Lamps on a small round board show the state of a robot arm, and this part carries their light to the outside of its wrist while it seals the cap. The datum is the flat top of the wrist, 74.8 mm across. The board is 68.8 mm across and lies on it. A soft seal stands 0.5 mm proud of that surface between 33.3 and 36.5 mm radius and must be pressed flush all round. A lid closes the cap 4 mm higher, where it is 73.6 mm across. At −30°, 90° and 210° the lid has skirts, each 43.4° wide, that reach down to the datum and take up the room outside 36 mm radius, or 35.85 mm at the top. Splashes and hands reach the outside. 800 are wanted a year.

Light and sealing both want one closed ring rather than three separate windows. I mould it in translucent polycarbonate, tinted pale blue, which scatters the lamps' light and bears knocks.

The ring is 4 mm high to fill the gap under the lid. Its bore of 69.4 mm clears the board by 0.3 mm. The outside tapers from 74.6 to 73.6 mm across, so it runs flush from wrist to lid and releases from the mould.

Behind each skirt the ring is cut back over 44° to a band about 1 mm thick, 0.2 mm clear of the skirt. That leaves three lit arcs of 76°. The thin bands keep the ring closed, so its foot presses the seal all round and its top gives the lid an unbroken seam for glue.

The model, in CadQuery:

```python
"""Light ring."""

import cadquery as cq


def spaced(count, first=0):
    return [first + 360 * k / count for k in range(count)]


def revolved(profile, angle=360):
    """The corners (r, z) of a half section, turned about Z from +X."""
    return cq.Workplane("XZ").polyline(profile).close().revolve(angle, (0, 0, 0), (0, 1, 0))


LIGHT_HEIGHT = 4
LIGHT_R = (34.7, 37.3, 36.8)  # inside, foot and top
LIGHT_GAP = 44  # degrees cut back behind each of the lid's skirts
SKIRT_R = 35.9
KEY_ANGLES = spaced(3, -30)

inside, foot, top = LIGHT_R
ring = revolved([(inside, 0), (foot, 0), (top, LIGHT_HEIGHT), (inside + 0.1, LIGHT_HEIGHT)])

sector = revolved(
    [(SKIRT_R - 0.1, -1), (40, -1), (40, LIGHT_HEIGHT + 1), (SKIRT_R - 0.25, LIGHT_HEIGHT + 1)],
    LIGHT_GAP,
)
for middle in KEY_ANGLES:
    ring = ring.cut(sector.rotate((0, 0, 0), (0, 0, 1), middle - LIGHT_GAP / 2))

result = ring
```
